- One half of the hollow column that carries a palletizing robot's turning body; a motor and cables hang inside.
- Datum: the column's centre line and the top of the foot plate.
- The other half meets it in the plane y = 0, with its outer faces at x = ±320 mm. This half lies on the −y side; the other has a service opening of 340 × 480 mm.
- The top plate's underside is 981 mm up. That plate is 670 mm square with 95 mm corner radii, and a ledge of 15 mm must stay free all round the column.
- A junction box sits on the face x = −320, from the joint to y = −100, 871 to 972 mm up. It needs a flat face.
- The motor inside sweeps out to 256 mm from the centre line during fitting.
- The whole column takes 10 kN m of overturning, and 31 kN m of twist if the body hits its stop.
- Dry indoor hall; 120 a year.

The half has to turn two corners and end on two straight edges, so I bend it from a single laser-cut sheet of S235, which welds easily to its neighbours.

The 15 mm ledge sets the outside: 670 − 30 = 640 mm square, with corners of 95 − 15 = 80 mm radius. Those corners are rolled, and each leaves a 240 mm flat running to the joint, more than the junction box needs.

With 6 mm sheet the closed column has a section modulus of about 2.9 million mm³, so 10 kN m gives 3.4 MPa. The twist gives 31,000,000 / (2 × 397,000 × 6) = 6.5 MPa. Both hold away from the other half's opening, and are low; the size makes the column stiff under the arm. Inside, 314 mm from centre to wall leaves the motor ample room.

There are no holes in this half, so the blank is a plain rectangle, and its height of 981 mm is the cut width.

CAD program (OpenSCAD, mm):

```openscad
// Near column. The origin is on the column's centre line at half height, 490.5 mm above the top of the foot plate.

$fn = 192;

eps = 0.01;

SOLE_T = 25;
FOOT_T = 20;
COLUMN = 640;
COLUMN_R = 80;
COLUMN_T = 6;
TOP_T = 24;
TOP_Z = 1050;
FOOT_Z = SOLE_T + FOOT_T;
COLUMN_H = TOP_Z - TOP_T - FOOT_Z;

module rounded_square(size, r) {
    offset(r = r)
        square(size - 2 * r, center = true);
}

module column_half() {
    difference() {
        rounded_square(COLUMN, COLUMN_R);
        rounded_square(COLUMN - 2 * COLUMN_T, COLUMN_R - COLUMN_T);
        translate([-COLUMN / 2 - eps, 0])
            square([COLUMN + 2 * eps, COLUMN / 2 + eps]);
    }
}

linear_extrude(height = COLUMN_H, center = true)
    column_half();
```
